Design the part that closes the motor of a large robot joint and carries its rear bearing. Datum: the joint axis and the motor sleeve's end face; 0° points to the cable port.

- Sleeve: bore 85 mm; M4 threads at radius 48.5, at 90°, 180° and 270°.
- Bearing 25 x 37 x 7, lower face 3.5 below datum. A wave spring above it, 1 mm when fitted, pushes it down with 250 N.
- Circuit board, underside 14 above datum, on 8 mm posts with 5 mm M3 studs: radius 49 at 40°, 140°, 220°, 320°; also x ±7, y -34. Cable post: x 42.5, y -7.
- Brake block: axis at radius 32.7, 120°; pilot 12 x 1.5; M3 screws 6 further out, 6.8 to either side. Its 5.5 mm spring stands 4.3 below the block's face. Side load 115 N.
- Housing bore 108 mm; wires need 8 mm at 0°.
- 4,500 a year.

The bearing must run true to the motor sleeve, so the seat and the locating spigot belong on one piece and on the same side, where one lathe setting can cut both. I turn it from a 6061-T6 slug and mill the flat and the holes.

The spigot is 84.96 mm across and 3.5 mm long. The 37 mm seat is open from below and ends at a 1.5 mm lip, which backs the wave spring.

With 8 mm posts under the board, the top face has to lie 6 mm above the sleeve. That makes the disc 6 mm thick, and the 5 mm studs end inside it. It is 107 mm across, with a flat 45 mm from the axis that leaves 9 mm for the wires.

The brake's recess takes the block's pilot, so the side load goes into the plate and not through the screws. The spring's pocket lies within the spigot, where the metal is 9.5 mm thick, and 5.2 mm remains below it.

The model, in CadQuery:

```python
"""Large bearing plate."""

import cadquery as cq
from math import cos, radians, sin

SLIP = 0.02
LEAD = 0.4  # lead-in chamfers
TIE_POST = (2.5, -7)
PRELOAD, PLATE_LIP = 1, 1.5  # fitted height of a wave spring, and the lip behind it
STAR_LIFT, WASHER = 0.5, 1.5
STAR_CLEAR = (0.7, 0.5)
PIN_ANGLE = 120
PIN_STEM = 4
PIN_COLLAR = (9, 2.3)
PIN_OVERTRAVEL = 0.7
SPRING_POCKET = (6, 4.3)
COLLAR_TOP = STAR_LIFT + WASHER - STAR_CLEAR[1]
COLLAR_LOW = COLLAR_TOP - PIN_COLLAR[1]
BLOCK_SCREWS = [(6, -6.8), (6, 6.8)]
BLOCK_PILOT = (12, PIN_OVERTRAVEL - COLLAR_LOW)
READER_SCREWS = [(8.5, -7), (8.5, 7)]

r, wall = 58, 3.5
post_r, posts = 49, (40, 140, 220, 320)
screw = 4
bearing = (25, 37, 7)
stator_r, sleeve_top = 42.5, 18
plate_r, plate_screws, flat = 48.5, (90, 180, 270), 45
star_r, disc_r, reader = 30, 25.5, 270

deck = sleeve_top + 6  # top of the bearing plate
rear = deck - PLATE_LIP - PRELOAD - bearing[2]
board_r = r - wall - 1
pin_r = star_r + PIN_STEM / 2 + STAR_CLEAR[0]


def polar(r, angles):
    return [(r * cos(radians(a)), r * sin(radians(a))) for a in angles]


def placed(points, r, angle):
    """Points given from a place at this radius and angle, its own X pointing outwards."""
    place = cq.Location((0, 0, 0), (0, 0, 1), angle) * cq.Location((r, 0, 0))
    return [(place * cq.Location((x, y, 0))).toTuple()[0][:2] for x, y in points]


def board_posts():
    """Where the board is held: the lid's posts, then the two under the encoder reader."""
    return polar(post_r, posts) + placed(READER_SCREWS, disc_r, reader)


tie_post = (flat - TIE_POST[0], TIE_POST[1])

spigot = cq.Workplane("XY", origin=(0, 0, rear)).circle(stator_r - SLIP).extrude(sleeve_top - rear)

plate = (
    cq.Workplane("XY", origin=(0, 0, sleeve_top))
    .circle(board_r)
    .extrude(deck - sleeve_top)
    .edges("%CIRCLE")
    .chamfer(LEAD)
    .union(spigot)
    # bearing seat, with the lip at its top
    .faces("<Z")
    .workplane()
    .cboreHole(bearing[1] - 5, bearing[1], deck - PLATE_LIP - rear)
    .faces("<Z")
    .chamfer(LEAD)
    .faces(">Z")
    .edges(cq.selectors.RadiusNthSelector(0))
    .chamfer(0.3)
)

# flat on the +X side
plate = plate.cut(cq.Workplane("YZ", origin=(flat, 0, 0)).rect(4 * r, 4 * r).extrude(r))

result = (
    plate.copyWorkplane(cq.Workplane("XY", origin=(0, 0, deck)))
    .pushPoints(polar(plate_r, plate_screws))
    .hole(screw + 0.4)
    .pushPoints(board_posts() + [tie_post] + placed(BLOCK_SCREWS, pin_r, PIN_ANGLE))
    .hole(3)
    .pushPoints(polar(pin_r, [PIN_ANGLE]))
    .cboreHole(SPRING_POCKET[0], *BLOCK_PILOT, depth=SPRING_POCKET[1])
)
```
